A camera computer giving off 6 W and a motor controller losing about 10 W in flight lie inside a drone's plastic belly and must shed their heat to the air below, at up to 40 °C. From the controller's centre, with y aft, their thermal pads reach down through windows of 38 x 22 mm at y = 0 and 27 x 18 mm at y = −48 in a flat underside 66 mm wide; the cooler must shut these windows and the screw holes round them, which lie within x = ±26 and y = −66 to 17.5, and is held by 2.2 mm screws with 4.2 mm heads at x = ±25.5, y = −54.5 and 5.5. It may hang down 35 mm before it spoils the ground clearance, and 20,000 are needed a year.

One cooler serves both modules, since a single plate can shut both windows and every hole. That sets the base at 56 x 87 mm. It is 2 mm thick and flat against the belly.

Nine fins, 11 mm deep and 5.5 mm apart, bring the surface to about 218 cm². On the ground only the computer is warm, but the air hardly moves between fins 4.3 mm apart. Black anodised, they shed about 5 W/m²K: 6 W / (0.0218 m² × 5 W/m²K) = 55 K. In air at 40 °C that makes 95 °C, too hot for the computer, so it must be held to 3 W until take-off and again after landing, which halves the rise. In flight, at 30 W/m²K, 16 W gives about 24 K. Both are to be tested. Deeper fins would fit, but would add mass to a craft that has to hover.

The section is constant along the flight direction, so it is extruded in 6063-T6, sawn to length and drilled. The fins run fore and aft, with the air.

The outermost fins stop at x = ±22.6. This leaves a flat strip on each side for the screw heads, so no fin has to be milled away.

The model, in CadQuery:

```python
"""Heat sink. Under the belly, for the computer and the speed controller.
Origin in the middle of the face that lies against the belly, 24.5 mm ahead of the speed controller's centre."""

import cadquery as cq

SMALL_CLEAR = 2.5
SINK_BASE, SINK_FIN, SINK_PITCH, SINK_FINS = 2, 1.2, 5.5, 9  # the base lies against the belly
SINK_SIZE = (56, 87)
SINK_HOLES = [(x, y) for x in (-25.5, 25.5) for y in (-30, 30)]
SINK_DEPTH = 11


def sink_section(width, high):
    """Across x and z: a flat base under z = 0 with its fins hanging down."""
    half, thick, root, tip = width / 2, SINK_FIN, -SINK_BASE, -SINK_BASE - high
    points = [(half, root), (half, 0), (-half, 0), (-half, root)]
    for k in range(SINK_FINS):
        x = (k - (SINK_FINS - 1) / 2) * SINK_PITCH
        points += [(x - thick / 2 - 0.2, root), (x - thick / 2, tip), (x + thick / 2, tip), (x + thick / 2 + 0.2, root)]
    return points


sink = (
    cq.Workplane("XZ")
    .polyline(sink_section(SINK_SIZE[0], SINK_DEPTH))
    .close()
    .extrude(SINK_SIZE[1] / 2, both=True)
    .copyWorkplane(cq.Workplane("XY"))
    .pushPoints(SINK_HOLES)
    .hole(SMALL_CLEAR, SINK_BASE)
)

result = sink
```
